This plug closes the compression valve's housing in a shock absorber's cast head and carries the whole valve. Datum: the housing's face, depths inward.

Housing: 27 mm sealing bore to 5, M26 x 1 to 17, 25 mm bore to 31. A port in the wall, from 17 to 26, must stay open to the valve.

On your inner end, at 31, sit five 0.1 mm discs, 21 mm across, then a ported plate. The discs must be free to bend toward you by about 0.4 mm, then be stopped. A bolt, M8 x 1, holds them; its tip lies at 23 and has a 2.5 mm oil hole, whose flow must reach the port.

From outside comes the rider's needle screw: head 11.9 mm, shank 8.9, thread M8 x 1 from 8.5 to 17.5, travel 1.5 each way. Its head stops at 0 and on a 12 mm bore snap ring centred at -9. It clicks by a 3 mm ball at 3.5.

Oil reaches 6 MPa beyond the plate and about 1.3 MPa on your side, which presses the plate toward you with 2.1 kN. 20,000 a year.

Needle and bolt must share one axis, so one M8 x 1 thread through the plug serves both, cut in the same chucking as the 12 and 9 mm bores. I turn it from 6061-T6 and hard anodise it, with the fits masked.

Outside are a 19 mm hexagon for a spanner, a 30 mm flange that seats on the housing, an O-ring of 2 mm cord and the M26 thread to 15 mm. From there a stem of only 18 mm leaves the wall port open. A 3 mm hole drilled across it at 21 mm, just past the bolt's tip, lets the needle's oil out on both sides.

The stem ends in a pivot 10 mm across and 0.4 mm high. The discs bend over it until the 18 mm shoulder stops them. This ring is the weakest place: 2,100 / 27 mm² = 78 MPa, to which the bolt's clamping adds, so its torque must be limited.

Six V-grooves in the 9 mm bore take the ball, and a funnel before them presses it in.

The model, in CadQuery:

```python
"""Adjuster plug."""

import math
import cadquery as cq

SLIP = 0.1
SQUEEZE, GLAND = 0.2, 1.35  # O-ring grooves: the share of the cord that is squeezed, and their width in cords
CLIP_WIRE = 1.6
RELIEF_L = 2.5
SEAL_LEAD = 0.6
LEAD_ANGLE = 30
CLICK_D = 12
CLICK_L = 5.5
CLICK_WIRE = 1
DETENT_D = 9
DETENT_L = 7
FUNNEL_D = 11.2
VEES, VEE_D = 6, 11  # square-cornered grooves in the bore, into which the ball clicks
SCREW_D = 8
TRAVEL = 1.5
CLICK_FLOOR, CLICK_CLIP_Z = CLICK_L + TRAVEL, -TRAVEL - CLICK_WIRE / 2
FLANGE_D, FLANGE_T, STEP_D, STEP_H, PLUG_AF, PLUG_H = 30, 2, 24, 5, 19, 11
PLUG_SEAL_D = 27
PLUG_SEAL_L = 5
PLUG_CORD = 2
PLUG_D = 26
PLUG_PITCH = 1
PLUG_L = 15
STEM_D, STEM_L, STEM_PORT_D, STEM_PORT_Z, STEM_PIVOT_D, STEM_PIVOT_L, PLUG_CLIP_Z = 18, 31, 3, 21, 10, 0.4, -9  # the stem's shoulder stops the shims' lift
STEM_THREAD_Z = STEM_L - 1.5
NEEDLE_Z = PLUG_CLIP_Z - CLICK_CLIP_Z


def steps(z, *lengths, lead=(0.3, 0.3)):
    """(diameter, z) corners of steps (diameter, up to z) that start at z, with a chamfer at each end (negative in a bore)."""
    corners = []
    for d, to in lengths:
        corners += [(d, z), (d, to)]
        z = to
    (d0, z0), (d1, z1) = corners[0], corners[-1]
    first, last = [(d0 - 2 * lead[0], z0), (d0, z0 + abs(lead[0]))], [(d1, z1 - abs(lead[1])), (d1 - 2 * lead[1], z1)]
    return list(dict.fromkeys(first + corners[1:-1] + last))


def led_in(bore):
    """The corners of a bore, with a lead-in for an O-ring at its start."""
    (d, z), *rest = bore
    return [(d + 2 * SEAL_LEAD, z), (d, z + SEAL_LEAD / math.tan(math.radians(LEAD_ANGLE))), *rest]


def gland(bore, cord, z, squeeze=SQUEEZE):
    """The groove, centred on z, for an O-ring that seals in this bore."""
    return bore, bore - 2 * (1 - squeeze) * cord, z - GLAND * cord / 2, z + GLAND * cord / 2


def clip_groove(bore, z, wire=CLIP_WIRE):
    return bore, bore + wire, z - wire / 2, z + wire / 2 + SLIP


def relief(d, pitch, z):
    return d, d - 1.4 * pitch, z, z + RELIEF_L


def turned(outside, inside=(), grooves=()):
    """A round body about z. Outside and inside are (diameter, z), rising in z; a groove is (mouth diameter, root diameter, from z, to z)."""
    inside = inside or [(0, outside[0][1]), (0, outside[-1][1])]
    profile = list(dict.fromkeys((d / 2, z) for d, z in [*outside, *inside[::-1]]))
    body = cq.Workplane("XZ").polyline(profile).close().revolve(360, (0, 0, 0), (0, 1, 0))
    for mouth, root, z0, z1 in grooves:
        ring = (
            cq.Workplane("XZ")
            .moveTo((mouth + root) / 4, (z0 + z1) / 2)
            .rect(abs(mouth - root) / 2, z1 - z0)
            .revolve(360, (0, 0, 0), (0, 1, 0))
        )
        body = body.cut(ring)
    return body


def click_bore(z, floor, end):
    """From its mouth at z to the floor that stops a click screw's head, and through the funnel to the end of the detent's bore."""
    return led_in([(CLICK_D, z), (CLICK_D, floor), (FUNNEL_D, floor), (DETENT_D, floor + (FUNNEL_D - DETENT_D) / 2), (DETENT_D, end)])


def vee_outline():
    half = math.pi / VEES
    radii = VEE_D / 2, VEE_D / 2 / (math.cos(half) + math.sin(half))
    return [(radii[k % 2] * math.cos(k * half), radii[k % 2] * math.sin(k * half)) for k in range(2 * VEES)]


def vees(z):
    return cq.Workplane("XY", origin=(0, 0, z)).polyline(vee_outline()).close().extrude(DETENT_L)


PLUG_RING_Z, PLUG_HEX_D, DETENT_START = 0.8 + GLAND * PLUG_CORD / 2, PLUG_AF + 2.5, NEEDLE_Z + CLICK_FLOOR
DETENT_END = DETENT_START + DETENT_L + 1.5
PLUG = (steps(-PLUG_H, (PLUG_HEX_D, -STEP_H), (STEP_D, -FLANGE_T), (FLANGE_D, 0), (PLUG_SEAL_D - SLIP, PLUG_SEAL_L - 0.5), (PLUG_D, PLUG_L), lead=(1, 0.6)) + steps(PLUG_L, (STEM_D, STEM_L - STEM_PIVOT_L), (STEM_PIVOT_D, STEM_L), lead=(0, 0)),
        click_bore(-PLUG_H, DETENT_START, DETENT_END) + steps(DETENT_END, (SCREW_D, STEM_THREAD_Z), (SCREW_D + SLIP, STEM_L), lead=(0, 0)),
        [gland(PLUG_SEAL_D, PLUG_CORD, PLUG_RING_Z), relief(PLUG_D, PLUG_PITCH, PLUG_SEAL_L - 0.5), clip_groove(CLICK_D, PLUG_CLIP_Z, CLICK_WIRE)])

around_hex = (
    cq.Workplane("XY", origin=(0, 0, -PLUG_H))
    .circle(STEP_D / 2)
    .polygon(6, PLUG_AF / math.cos(math.pi / 6))
    .extrude(PLUG_H - STEP_H)
)
stem_port = cq.Workplane("YZ", origin=(0, 0, STEM_PORT_Z)).circle(STEM_PORT_D / 2).extrude(STEM_D, both=True)

plug = turned(*PLUG).cut(around_hex).cut(vees(DETENT_START)).cut(stem_port)

result = plug
```
